Eighty a year are needed of this bearing carrier for the intermediate shaft of a two-stage belt drive in a robot arm. Datum: the shaft's axis, and the arm's floor as z = 0, on which the carrier stands.
- Shaft 8 mm, in two flanged bearings: 19 mm outside, 6 mm wide, flange 22 × 1.5 mm, inner ring 0.4 mm prouder.
- Floor: a 27 mm hole about the axis; M4 threads 19.5 mm to each side, on the line of the upper belt. Washers 9 mm.
- The carrier must shift 2 mm each way along that line, to tension the upper belt.
- Upper belt: up to 177 N at z = 21 mm. Its pulley begins at z = 14.65 mm.
- Lower belt: up to 71 N at z = −16.8 mm, pulling the other way.
- Enclosed, dry.

Both belts overhang the bearings and tilt the shaft the same way, so the bearings should stand as far apart as the room allows. Below the upper pulley, less 1.9 mm for flange and inner ring, 12.75 mm is left. I make the body 12.5 mm long. The upper bearing then sees about 500 N at peak, before the belts' pretension. That is the price of the low room.

Both bearings press into one through bore of 18.99 mm, reamed in a single pass so that they line up. Their flanges stop on the two end faces, and no inner shoulder is needed. The wall round the bore is 3 mm.

Two ears, 6 mm thick, carry 4.5 mm slots that are open at the ends. They give the 2 mm each way.

It is milled from 6061-T6 and anodised. The bore is plugged in the bath, as the coat would take about 0.01 mm off its diameter and double the bearings' press. At 80 a year a casting tool would not pay for so small a block.

The part in FreeCAD (millimetres):

```python
"""Elbow jack housing. The arm's floor, on which it stands, lies at z = 143 here."""

import FreeCAD as App
import Part
from FreeCAD import Vector

CLEAR = {2: 2.4, 2.5: 2.9, 3: 3.4, 4: 4.5, 5: 5.5, 6: 6.6}

JACK_OUTER = 19
JACK_SEAT = JACK_OUTER - 0.01
JACK_R, JACK_EARS, JACK_SLIDE = 12.5, 19.5, 2
WASHER = (4.3, 9, 0.8)
LINK_FLOOR = 143
ELBOW_JACK_Z = (LINK_FLOOR, 155.5)
ELBOW_JACK_EAR = (LINK_FLOOR, 149)


def bore(d, z0, z1, lead):
    """A bore about the z axis with a lead-in at both ends, as a list of cutters."""
    r = d / 2
    return [
        Part.makeCylinder(r, z1 - z0, Vector(0, 0, z0)),
        Part.makeCone(r + lead, r, lead, Vector(0, 0, z0)),
        Part.makeCone(r, r + lead, lead, Vector(0, 0, z1 - lead)),
    ]


def post(radius, z0, z1):
    return Part.makeCylinder(radius, z1 - z0, Vector(0, 0, z0))


def oblong(length, width, radius, z0, z1):
    box = Part.makeBox(length, width, z1 - z0, Vector(-length / 2, -width / 2, z0))
    corners = [e for e in box.Edges if e.BoundBox.ZLength > (z1 - z0) / 2]
    return box.makeFillet(radius, corners)


def slot(x, length, width, z0, z1):
    """A slot along x, centred on (x, 0), of the given overall length."""
    r = width / 2
    a, b = x - length / 2 + r, x + length / 2 - r
    wire = Part.Wire([
        Part.LineSegment(Vector(a, -r, z0), Vector(b, -r, z0)).toShape(),
        Part.Arc(Vector(b, -r, z0), Vector(b + r, 0, z0), Vector(b, r, z0)).toShape(),
        Part.LineSegment(Vector(b, r, z0), Vector(a, r, z0)).toShape(),
        Part.Arc(Vector(a, r, z0), Vector(a - r, 0, z0), Vector(a, -r, z0)).toShape(),
    ])
    return Part.Face(wire).extrude(Vector(0, 0, z1 - z0))


heights = ELBOW_JACK_Z
ears = ELBOW_JACK_EAR

housing = post(JACK_R, *heights)
housing = housing.fuse(oblong(2 * JACK_EARS + WASHER[1], 2 * JACK_R + 1, 6, *ears)).removeSplitter()
for cutter in bore(JACK_SEAT, *heights, 0.3):
    housing = housing.cut(cutter)
for side in (-1, 1):
    housing = housing.cut(slot(side * (JACK_EARS + 5), 10 + CLEAR[4] + 2 * JACK_SLIDE, CLEAR[4], *ears))

result = housing.removeSplitter()
Part.show(result)
```
